Each end of the upper arm's tube needs a piece that bolts it to a joint housing: two per arm, 6,000 a year.

Datum: the housing's face is z 0, +z toward the tube. The housing has a bore of Ø92, 8.5 deep, a seat at z −2 out to Ø113.6, and ten M4 threads on a 102 mm circle, the first 18° from an alignment screw. That screw comes in radially at z −5: a 4 mm shoulder from radius 57.3 to 41.3, then an M3 end.

The tube is aluminium, Ø86 outside, its end bored to Ø81 for 20.5 mm. A 4 mm pin crosses the lap 6 mm from the tube's end, opposite the alignment screw. The four wires to the next joint, with their plugs, must pass through the middle.

Bending reaches 277 N m when a brake catches. The joint must come off with an open spanner, and the weight counts.

Bending through a thin tube suits a long bonded lap better than a weld, which would soften 6061 and pull the ends out of line. The flange is the same alloy, turned from thick tube and drilled.

A spigot of Ø80.9, 20 mm long, goes into the tube with 0.05 mm a side for glue. At 277 N m the bond's shear peaks at 277 / (π × 0.04045² × 0.02) = 2.7 MPa. With a Ø74 bore the spigot's wall is 3.45 mm and sees about 18 MPa, before the pin hole. The same bore lets wires and plugs through.

Toward the housing, a Ø91.9 pilot centres the piece with 0.05 mm of play a side. The flange is 7 mm thick from seat to screw heads and has ten 4.5 mm holes. An 8 mm washer on the 102 mm circle clears the tube by 4 mm, so a spanner can get in.

The alignment screw has a reamed seat and an M3 thread in the pilot, which fix the angle and back up the screws' friction.

The model, in CadQuery:

```python
"""Tube flange."""

import cadquery as cq

PLAY = 0.05
BLEND_SINK = 0.15  # the port is this much slimmer than the barrel
RIM_GAP = 0.05
RIM_LIP = 1.2
LOCK_D = 4
LOCK_STUD = 5
LOCK_SINK = 0.7
LOCK_CLEAR = 0.3
CLEAR = {2: 2.4, 3: 3.4, 4: 4.5, 5: 5.5, 6: 6.6}


class Large:
    """Base, shoulder and elbow."""
    r = 58
    screw, screws, screw_r = 4, 10, 51  # coupling
    sink, pilot_r, pilot_h = 2, 46, 8  # the flange's seat under the coupling face
    lock_back, lock_l = 5, 16  # the alignment screw bears about 320 N m, on top of the 210 that the ten screws hold by friction


UPPER_BORE = 80
UPPER_FLANGE = 5
SOCKET_L, SOCKET_CUT, SOCKET_BOND = 20, 0.5, 0.05  # bonded lap in each tube's end: its length, and what is bored off and left for glue a side
LAP_PIN_D, LAP_PIN_L, LAP_PIN_BACK = 4, 8, 6  # the flush pin that clocks, secures and earths each lap, from the tube's end


def lock_hole(j):
    """What the alignment screw takes from the pilot: a reamed seat for its shoulder, and its thread."""
    seat = cq.Workplane("YZ", origin=(j.r - LOCK_SINK, 0, -j.lock_back))
    shoulder = seat.circle(LOCK_D / 2).extrude(-(j.lock_l + LOCK_CLEAR))
    relief = seat.circle(LOCK_D / 2 - 0.1).extrude(-(j.lock_l + LOCK_CLEAR + 0.6))
    thread = seat.circle(1.5).extrude(-(j.lock_l + LOCK_STUD + 1))
    return shoulder.union(relief).union(thread)


def lap_r(bore):
    """Radius of the spigot that is bonded into a tube of that bore."""
    return bore / 2 + SOCKET_CUT - SOCKET_BOND


FLANGE_BORE = 74


def tube_flange_profile():
    """A turned profile (r, z) with a lead-in on each square outer corner."""
    bore, lap, top = FLANGE_BORE / 2, lap_r(UPPER_BORE), UPPER_FLANGE + SOCKET_L
    pilot, seat, r = Large.pilot_r - PLAY, Large.r - RIM_LIP - 2 * PLAY, Large.r - BLEND_SINK
    low, sink, rim = -Large.pilot_h, -Large.sink, UPPER_FLANGE
    edge = 0.5
    return [
        (bore, low + edge), (bore + edge, low),
        (pilot - edge, low), (pilot, low + edge),
        (pilot, sink),
        (seat - edge, sink), (seat, sink + edge),
        (seat, RIM_GAP), (r, RIM_GAP),
        (r, rim - edge), (r - edge, rim),
        (lap, rim),
        (lap, top - edge), (lap - edge, top),
        (bore + edge, top), (bore, top - edge),
    ]


flange = (
    cq.Workplane("XZ")
    .polyline(tube_flange_profile()).close()
    .revolve(360, (0, 0, 0), (0, 1, 0))
)

screw_holes = (
    cq.Workplane("XY", origin=(0, 0, -Large.pilot_h))
    .polarArray(Large.screw_r, 180 / Large.screws, 360, Large.screws)
    .circle(CLEAR[Large.screw] / 2)
    .extrude(Large.pilot_h + UPPER_FLANGE + 1)
)

pin_hole = (
    cq.Workplane("YZ", origin=(-lap_r(UPPER_BORE), 0, UPPER_FLANGE + LAP_PIN_BACK))
    .circle(LAP_PIN_D / 2)
    .extrude(LAP_PIN_L / 2, both=True)
)

result = flange.cut(screw_holes).cut(lock_hole(Large)).cut(pin_hole)
```
